Between shoulder and elbow of a desktop arm, 80 mm apart, this link is swung by a servo that stalls at 0.176 N m; 300 a year, used indoors. Measured to the left of the column's middle plane, the shoulder has a fixed rib from −6.5 to 2.5 mm with a 4 mm steel pin on the axis from −11.7 to 12.3 mm, a crank that starts at 8.4 mm, and on the right a single-arm servo horn, 17 mm long with a 7.2 mm hub, whose inner end lies at −12.5 mm and whose servo starts at −16.7 mm. At the elbow a 9.4 mm wide forearm centred at −2 mm and a 4.6 mm thick rocker from −15.4 to −10.8 mm turn on one M3 screw, and a servo lead with a 7.8 × 2.6 mm plug has to pass through the link from front to back.

The link is a fork at both ends. The foot straddles the rib with 0.3 mm each side, so it can't drift far enough for the horn to leave its servo. At the top, three prongs form two slots, 10 mm for the forearm and 5.2 mm for the rocker, and the single elbow screw is supported on both sides of each.

The horn lies in a pocket 3.9 mm deep in the foot's right side, held by two small screws. The foot is 8.4 mm in radius and the head 5 mm, since the bending moment fades towards the elbow. At stall the elbow end sees 0.176 / 0.08 = 2.2 N, and the bending stress beside the windows stays under 1 MPa.

The windows save plastic, and the upper ones, 9.4 mm wide, pass the plug. I print it in PLA on its back, so the layers run along the link. Each pivot is drilled through all prongs in one pass, to keep them in line.

The part in CadQuery (millimetres):

```python
"""Main arm. It leans back by its taper, so that its back, which lies on the printer's bed, is square to x."""

import math
import cadquery as cq

LINK = 80  # from the shoulder pin to the elbow screw
ARM_Y = -2  # middle plane of rib, main arm and forearm
PLAY = 0.3  # between printed faces that move on each other
SEAT_HOLE = 3  # in the link that carries the screw, 0.1 over its rolled thread
EDGE, WINDOW_EDGE = 0.6, 0.4  # edge breaks of the prints
LEAD_IN = 0.3
EAR_T = 2.5
HORN_HUB_D = 7.2
HORN_TOP = 15
HORN_REACH, HORN_ROOT_R, HORN_TIP_R = 17, 2.8, 1.8
HORN_PLAY = 0.15
HORN_PILOT, HORN_PILOT_DEPTH = 1.2, 4.5
SINGLE_HORN_SCREWS = (7, 11)
CHEEK_IN = 21
CHEEK_OUT = 25
RIB_W = 9
CLAMP_Y = CHEEK_OUT + EAR_T
HORN_Y = CLAMP_Y - HORN_TOP  # the horn pocket's floor lies so far to the right, at -HORN_Y
PIN_HOLE = 4.1
FOOT_R, HEAD_R = 8.4, 5
ARM_TAPER = math.degrees(math.asin((FOOT_R - HEAD_R) / LINK))
FOREARM_W = 9.4
PRONG_T = 3.4
FORK = FOREARM_W / 2 + PLAY
ARM_LEFT, ARM_RIGHT = ARM_Y + FORK + PRONG_T, ARM_Y - FORK - PRONG_T
FOOT_LEFT, FOOT_RIGHT, HEAD_RIGHT = 8.1, -16.4, -18.5
LEFT_STEP, RIGHT_STEP, HEAD_STEP = (5, 11), (20, 31), (58, 69)  # where the flanks swing in and out
ARM_BLEND = 8
RIB_SLOT_TOP, FORK_BOTTOM, ROCKER_SLOT_BOTTOM = 9, 62, (65, 71)
ARM_WINDOWS, ARM_WINDOW_W, ARM_WINDOW_R = ((33, 44), (47, 58.5)), 9.4, 1.3
LOW_WINDOW, LOW_WINDOW_RIGHT, LOW_WINDOW_KNEE = (12.5, 30), -9.5, 24
ROD_T = 5
REAR_ROD_Y = -CHEEK_IN + PLAY
ROCKER_T = 4.6
ROCKER_OUT = REAR_ROD_Y + ROD_T + PLAY
ROCKER_IN = ROCKER_OUT + ROCKER_T


def flank(y):
    """The plane of a side outline, at y."""
    return cq.Workplane("XZ", origin=(0, y, 0))


def belt(plane, root_r, length, tip_r):
    """The outline of a belt laid round a circle at the origin and a smaller one above it."""
    sin = (root_r - tip_r) / length
    cos = math.sqrt(1 - sin**2)
    return (
        plane.moveTo(-root_r * cos, root_r * sin)
        .threePointArc((0, -root_r), (root_r * cos, root_r * sin))
        .lineTo(tip_r * cos, length + tip_r * sin)
        .threePointArc((0, length + tip_r), (-tip_r * cos, length + tip_r * sin))
        .close()
    )


def rounded(*corners):
    """The sketch of a polygon of corners (x, y, r), anticlockwise."""
    points = [(x, y) for x, y, r in corners]
    sketch = cq.Sketch().polygon(points + points[:1])
    for x, y, r in corners:
        if r:
            sketch = sketch.reset().vertices(cq.selectors.NearestToPointSelector((x, y, 0))).fillet(r)
    return sketch.reset()


low, high = -FOOT_R - 1, LINK + HEAD_R + 1
slot_in, slot_out = ROCKER_IN + PLAY, ROCKER_OUT - PLAY
window_left, window_right = ARM_Y + ARM_WINDOW_W / 2, ARM_Y - ARM_WINDOW_W / 2
rib_slot = RIB_W / 2 + PLAY
front = cq.Workplane("YZ", origin=(-FOOT_R - 1, 0, 0))

# The arm is modelled upright and leaned back at the end.
outline = front.placeSketch(
    rounded(
        (FOOT_LEFT, low, 0), (FOOT_LEFT, LEFT_STEP[0], ARM_BLEND), (ARM_LEFT, LEFT_STEP[1], ARM_BLEND), (ARM_LEFT, high, 0),
        (HEAD_RIGHT, high, 0), (HEAD_RIGHT, HEAD_STEP[1], ARM_BLEND), (ARM_RIGHT, HEAD_STEP[0], ARM_BLEND),
        (ARM_RIGHT, RIGHT_STEP[1], ARM_BLEND), (FOOT_RIGHT, RIGHT_STEP[0], ARM_BLEND), (FOOT_RIGHT, low, 0),
    )
).extrude(2 * (FOOT_R + 1))
arm = (
    belt(flank(CHEEK_IN), FOOT_R, LINK, HEAD_R)
    .extrude(2 * CHEEK_IN)
    .intersect(outline)
    .edges("not(|X or |Y)")
    .chamfer(EDGE)
)

# Slots and windows, with their rims broken
openings = front.placeSketch(
    rounded((ARM_Y - rib_slot, low, 0), (ARM_Y + rib_slot, low, 0), (ARM_Y + rib_slot, RIB_SLOT_TOP, 1), (ARM_Y - rib_slot, RIB_SLOT_TOP, 1)),
    rounded((ARM_Y - FORK, FORK_BOTTOM, 2), (ARM_Y + FORK, FORK_BOTTOM, 2), (ARM_Y + FORK, high, 0), (ARM_Y - FORK, high, 0)),
    rounded((slot_out, ROCKER_SLOT_BOTTOM[1], 2), (slot_in, ROCKER_SLOT_BOTTOM[0], 1), (slot_in, high, 0), (slot_out, high, 0)),
    rounded(
        (LOW_WINDOW_RIGHT, LOW_WINDOW[0], ARM_WINDOW_R), (window_left, LOW_WINDOW[0], ARM_WINDOW_R), (window_left, LOW_WINDOW[1], ARM_WINDOW_R),
        (window_right, LOW_WINDOW[1], ARM_WINDOW_R), (LOW_WINDOW_RIGHT, LOW_WINDOW_KNEE, ARM_WINDOW_R),
    ),
    *(
        rounded(
            (window_right, bottom, ARM_WINDOW_R), (window_left, bottom, ARM_WINDOW_R),
            (window_left, top, ARM_WINDOW_R), (window_right, top, ARM_WINDOW_R),
        )
        for bottom, top in ARM_WINDOWS
    ),
).extrude(2 * (FOOT_R + 1))
opening_solids = openings.solids().vals()


def on_opening(edge):
    """Whether the middle of an edge lies on a wall of the slots and windows."""
    middle = cq.Vertex.makeVertex(*edge.positionAt(0.5).toTuple())
    return any(solid.distance(middle) < 0.01 for solid in opening_solids)


arm = arm.cut(openings).edges("not |X").filter(on_opening).chamfer(WINDOW_EDGE)

# Pocket and pilot holes of the servo horn
horn = (
    belt(flank(-HORN_Y), HORN_ROOT_R + HORN_PLAY, HORN_REACH - HORN_TIP_R, HORN_TIP_R + HORN_PLAY)
    .extrude(HORN_TOP)
    .union(flank(-HORN_Y).circle(HORN_HUB_D / 2 + HORN_PLAY).extrude(HORN_TOP))
)
pilots = flank(-HORN_Y).pushPoints([(0, r) for r in SINGLE_HORN_SCREWS]).circle(HORN_PILOT / 2).extrude(-HORN_PILOT_DEPTH)

# Shoulder pin and elbow screw
pin = flank(CHEEK_IN).circle(PIN_HOLE / 2).extrude(2 * CHEEK_IN)
screw = flank(CHEEK_IN).center(0, LINK).circle(SEAT_HOLE / 2).extrude(2 * CHEEK_IN)
arm = (
    arm.cut(horn)
    .cut(pilots)
    .cut(pin)
    .cut(screw)
    .edges("%CIRCLE")
    .filter(lambda edge: round(2 * edge.radius(), 2) in (PIN_HOLE, SEAT_HOLE))
    .chamfer(LEAD_IN)
)

result = arm.rotate((0, 0, 0), (0, 1, 0), -ARM_TAPER)
```
